The body of a suction gripper for cartons is both the beam that carries the cups and their vacuum chamber. Datum: the body's middle, with y along it and z up.

- Below: 21 cup fittings G1/8, thread 7 long, in three rows 44 mm apart, seven to a row at 55 mm.
- Above: the robot's adapter with four M6 on Ø112 at 45°. Ejector G1/4 at (-38, -120), switch G1/8 at (0, -160), both open to the chamber. A tube clip with M6 at (-42, 85).
- Ends: sealed caps, each with four M5 at x ±57.5, z ±17.5.
- Load: 300 N on the cups; chamber at -85 kPa. No screw may leak.
- Room: 150 x 60 mm across, 400 long.
- It counts against the arm's payload.
- 300 a year.

The section is the same from end to end, so an extrusion gives beam and chamber in one piece, and each body is a 382 mm length sawn off. 6063 extrudes well in such a hollow shape.

The outside is 130 x 50 mm. To save weight, top and bottom are only 3 mm thick between the threads. Under suction, the widest span, 28 mm, sees about 4 MPa. Metal is added just where something screws in: 7 mm ribs over the three rows of cups and under the switch, and 16 mm lands along both upper sides.

Those lands take the adapter's and the clip's M6. The holes are blind, 13 mm deep with the drill's run-out, so 3 mm of metal keeps the chamber tight. The ejector's port goes right through a land.

Solid corners run the full length and take the M5 threads of the end caps. After sawing, only drilling and tapping remain.

The part in CadQuery (millimetres):

```python
"""Gripper body."""

import cadquery as cq

PITCH = {2.5: 0.45, 3: 0.5, 4: 0.7, 5: 0.8, 6: 1, 8: 1.25, 10: 1.5, 12: 1.75, 24: 3}
G1_8, G1_4 = (9.7, 0.907), (13.2, 1.337)  # ISO 228 pipe threads: diameter, pitch
ADAPTER_PCD = 112
BLIND_M6 = 10.5  # the threads over the vacuum chamber don't go through
BAR_W, BAR_H, BAR_LEN = 130, 50, 382
BAR_WALL, BAR_SIDE, BAR_RIB, BAR_LAND = 3, 5, (16, 7), (30, 16)  # ribs for the pipe threads: wide, thick; lands for the adapter: from the middle, thick
BAR_GROOVES, GROOVE_W, GROOVE_DEPTH = (10, -12), 6, 2.5
CAP_SCREWS = (115, 35)
CUP_GRID = (3, 7)
CUP_PITCH = (44, 55)
EJECTOR_AT = (-38, -120)
SWITCH_AT = (0, -160)
TUBE_CLIP_AT = (-42, 85)


def face_at(origin, normal):
    return cq.Workplane(cq.Plane(origin, (1, 0, 0), normal))


def tapped(places, thread, depth, through=False):
    """Threaded holes, to cut. The places lie on the face and look out of it."""
    d, pitch = thread if isinstance(thread, tuple) else (thread, PITCH[thread])
    holes = places.circle(d / 2).extrude(-depth)
    if not through:
        drill_d = round((d - pitch) * 10) / 10
        holes = holes.union(places.circle(drill_d / 2).extrude(-(depth + 2.5 * pitch)))
    return holes


def bar_chamber():
    """Vacuum chamber of the extrusion, as (x, z) about its middle."""
    x, z = BAR_W / 2, BAR_H / 2
    inner, wall, rib, land, half, boss = x - BAR_SIDE, z - BAR_WALL, z - BAR_RIB[1], z - BAR_LAND[1], BAR_RIB[0] / 2, CAP_SCREWS[0] / 2 - 6
    right = [(half, -rib), (half + 2, -wall), (CUP_PITCH[0] - half - 2, -wall), (CUP_PITCH[0] - half, -rib), (boss, -rib), (boss, 6 - rib), (inner, -land),
             (inner, land), (BAR_LAND[0], land), (BAR_LAND[0] - 4, wall), (half + 2, wall), (half, rib)]
    return right + [(-u, v) for u, v in right[::-1]]


body = cq.Workplane("XY").box(BAR_W, BAR_LEN, BAR_H).edges("|Y").chamfer(3)

for level in BAR_GROOVES:
    for side in (-1, 1):
        x, bottom = side * BAR_W / 2, side * (BAR_W / 2 - GROOVE_DEPTH)
        groove = [(x, level - GROOVE_W / 2), (bottom, level - GROOVE_W / 2 + 1), (bottom, level + GROOVE_W / 2 - 1), (x, level + GROOVE_W / 2)]
        body = body.cut(cq.Workplane("XZ").polyline(groove).close().extrude(BAR_LEN / 2, both=True))

body = body.cut(cq.Workplane("XZ").polyline(bar_chamber()).close().extrude(BAR_LEN / 2, both=True))

top = (0, 0, BAR_H / 2)
cups = face_at((0, 0, -BAR_H / 2), (0, 0, -1)).rarray(*CUP_PITCH, *CUP_GRID)
adapter_screws = face_at(top, (0, 0, 1)).polarArray(ADAPTER_PCD / 2, 45, 360, 4)
body = (
    body.cut(tapped(cups, G1_8, BAR_RIB[1], through=True))
    .cut(tapped(adapter_screws, 6, BLIND_M6))
    .cut(tapped(face_at(top, (0, 0, 1)).pushPoints([TUBE_CLIP_AT]), 6, BLIND_M6))
    .cut(tapped(face_at(top, (0, 0, 1)).pushPoints([EJECTOR_AT]), G1_4, BAR_LAND[1], through=True))
    .cut(tapped(face_at(top, (0, 0, 1)).pushPoints([SWITCH_AT]), G1_8, BAR_RIB[1], through=True))
)

for side in (-1, 1):
    cap_screws = face_at((0, side * BAR_LEN / 2, 0), (0, side, 0)).rarray(*CAP_SCREWS, 2, 2)
    body = body.cut(tapped(cap_screws, 5, 13.5))

result = body
```
